- Locks a tilt motor's output shaft to a fixed post. The motor sits in the moving camera carrier and turns itself about this shaft, so any play here shakes the picture.
- Datum: shaft axis at the middle of its flats, mm.
- Shaft: 5 across, two flats 3 apart and 6 long, lying level. The lower flat rests on the post.
- The post's two screw bosses are 9 ahead of and behind the axis, and end 0.2 below it. They take thread-forming screws 2 x 6 with 3.8 heads.
- Heads of the motor's screws swing past, 4.6 inward.
- Motor torque: 30 mN m at most.
- A 30 N finger at the edge of the camera face lifts this pivot with up to 24 N.
- Needed: 50,000 a year, fitted from above with a screwdriver.

Play disappears only if the cap presses on the shaft before it meets the post. Its inner flat is therefore 1.5 mm above its underside, exactly on the shaft's upper flat, and the 0.2 mm left over the bosses lets the screws pull it tight.

I mould it in ABS. Lifted by 24 N, each foot carries 12 N. The weakest section is the arch's shoulder, at the edge of the inner flat: 5.4 wide, 2.07 thick, and 6.1 mm from the screw. There 73 N mm make 19 MPa, and ABS yields at about 40. The screws' pull adds to this, so their torque needs a limit.

That shoulder sets the arch's outside radius, 4.6 mm. With 4.1 it would be only 1.57 thick and bear 34 MPa, which leaves too little for the screws' pull.

The cap is 5.6 wide, so it lies wholly on the 6 mm flats and stays 1.8 mm from the passing screw heads. The arch has an outside radius of 4.6, which puts 3.1 mm of material over the flat. Its flanks lean by 3° for a simple two-plate mould. The feet have round ends and plain 2.4 mm holes.

The model, in CadQuery:

```python
"""Shaft cap."""

import cadquery as cq

WALL = 2  # thickness of the feet
ARCH_WALL = 2.1  # round the shaft; a lift bends it most at the inner flat's edges
SHUT_OFF = 3  # degrees, where core and cavity close on each other
CLEAR_D = 2.4
SHAFT_PLAY = 0.06
CAP_REACH, CAP_W = 9, 5.6
TRUNNION_D = 10
STEPPER_SHAFT = 5
STEPPER_FLATS = 3


def shaft_seat():
    """For the stepper's 5 mm shaft, 3 across its flats: one lies on the post, and the cap presses on the other."""
    flats = cq.Workplane("XY").box(2 * CAP_W, STEPPER_SHAFT + 1, STEPPER_FLATS)
    return (
        cq.Workplane("YZ")
        .circle((STEPPER_SHAFT + SHAFT_PLAY) / 2)
        .extrude(CAP_W, both=True)
        .intersect(flats)
    )


def cap_width():
    return cq.Workplane("XY").rect(CAP_W, 4 * CAP_REACH).extrude(TRUNNION_D, taper=SHUT_OFF)


seat = shaft_seat()
d = STEPPER_SHAFT

feet = (
    cq.Workplane("XY")
    .slot2D(2 * CAP_REACH + CAP_W, CAP_W, 90)
    .extrude(WALL, taper=SHUT_OFF)
)
holes = (
    cq.Workplane("XY")
    .pushPoints([(0, -CAP_REACH), (0, CAP_REACH)])
    .circle(CLEAR_D / 2)
    .extrude(WALL)
)

cap = (
    cq.Workplane("YZ")
    .circle(d / 2 + ARCH_WALL)
    .extrude(CAP_W, both=True)
    .intersect(cap_width())
    .union(feet)
    .cut(seat)
    .cut(holes)
)

result = cap
```
